A low hump on a quadcopter's back has an air inlet at its front end, which needs a grille against insects and grit. The inlet is half an ellipse with its flat side down, 47 mm wide, 9.8 mm high and 6 mm deep, but the body's skin in front of it covers the lowest 6 mm, so only the crest meets the air. The grille is put in from inside the shell, sees no load but the airstream, and must hold back anything thicker than 2 mm; 100 a year.

Since the skin hides most of the inlet, the openings belong near the crest. The plate fills the half ellipse with 0.1 mm of play for glue, and has five upright slots, 1.6 mm wide and 3 mm high, between 5.3 and 8.3 mm above the flat side. About 2 mm of their height looks over the skin.

Sintering in PA12 suits such a small piece, which needs neither tool nor fastener. At 2.5 mm thick it leaves room behind it in the 6 mm deep inlet, so it can be brought up from inside and moved forward into place.

The slots stand at 4 mm pitch, with 2.4 mm bars. Over the outer two only 0.7 mm of material is left under the curved edge, so the grille must be handled with care until it is glued in.

The model, in CadQuery:

```python
"""Scoop grille, where it sits in the quadcopter: its flat side lies at z = 96, its front face at y = -20, and y points to the tail."""

import cadquery as cq

HUMP_ROWS = [(-20, 25, 86, 107, 2.3, 96), (10, 26, 86, 108, 2.5, 96), (42, 25, 87, 109, 3, 97), (72, 21, 88, 107.5, 3, 97)]
SCOOP = (23.5, 9.8)


def scoop_outline(y, grow):
    return (
        cq.Workplane("XZ", origin=(0, y, HUMP_ROWS[0][5]))
        .moveTo(SCOOP[0] + grow, 0)
        .ellipseArc(SCOOP[0] + grow, SCOOP[1] + grow, 0, 180)
        .close()
    )


slots = (
    cq.Workplane("XY", origin=(0, HUMP_ROWS[0][0], 102.8))
    .rarray(4, 1, 5, 1)
    .box(1.6, 8, 3)
)
grille = scoop_outline(HUMP_ROWS[0][0], -0.1).extrude(-2.5).cut(slots)

result = grille
```
